In a motorised pipette the lead screw moves lengthways only if something keeps it from turning, which this part does, besides signalling zero. It sits on the push rod's 5 mm end, which rises 8 mm from a shoulder; from that shoulder at zero volume, the frame's stops lie 3.5 mm toward the tip and 31 mm toward the motor, and the travel is 3.5 mm down and 23 mm up. Two frame ribs, 1.8 mm thick and centred on the axis, face each other 8.2 mm apart between rails 13.2 mm apart, and thicken to 4.8 mm at the upper stop. Bosses on the rails, 5.5 mm above the shoulder, narrow the 13.2 mm to 11.2 mm, and the motor's plate lies 33 mm above the shoulder. An optical sensor 5.5 mm above the shoulder has a 3 mm slot, from 4.2 to 8.2 mm in front of the axis, whose beam must be cut everywhere below zero and nowhere above; the motor can drive the part onto its stops with 35 N, and 10,000 are needed yearly.

The part slides at every stroke, so I mould it in acetal, which runs dry.

A 7.7 mm body passes between the ribs with 0.25 mm a side. Wings 10.7 mm across lie 0.2 mm above both ribs, so whichever way the screw tries to turn, one wing meets a rib. The 4.92 mm bore is a press fit on the 5 mm rod end.

The length follows from the stops: 31 - 23 = 8 mm. At the top, the wings strike the thickened ribs over 1.25 x 1.3 mm a side, and 35/(2 x 1.25 x 1.3) = 11 MPa, which acetal bears. At the bottom, the end face lands on the frame, and the press fit takes the 35 N, to be tested.

The flag's edge is 5.5 mm from the lower end, level with the beam at zero. The flag runs 4.2 mm toward the motor, so it still covers the beam after 3.5 mm of downward travel.

The part in build123d (millimetres):

```python
"""Slider. Its wings ride on the frame's ribs and keep the lead screw from turning. Its flag cuts the beam everywhere below home, and nowhere above"""

from build123d import *

PURGE, OVERRUN = 3, 0.5
FOOT_X = 137
PLATE_T = 2.5
GUIDE_T = 1.8
SLIDER_X, SLIDER_L = FOOT_X + PLATE_T + PURGE + OVERRUN, 8
SENSOR_X = 148.5
FLAG_L = PURGE + OVERRUN + 0.7
PUSH_ROD_END = 5

edge = SENSOR_X - SLIDER_X
with BuildPart() as slider:
    for length in (-edge, SLIDER_L - edge):
        with BuildSketch(Plane.XY.offset(edge)):
            Circle(3.85)
            with Locations((0, GUIDE_T / 2 + 1)):
                Rectangle(10.7, 1.6)
        extrude(amount=length, taper=0.5)
    with BuildSketch(Plane.XY.offset(edge)):
        with Locations((0, 5.2)):
            Rectangle(1.3, 4.6)
    extrude(amount=FLAG_L, taper=0.6)
    Cylinder(PUSH_ROD_END / 2 - 0.04, 30, mode=Mode.SUBTRACT)

result = slider.part
```
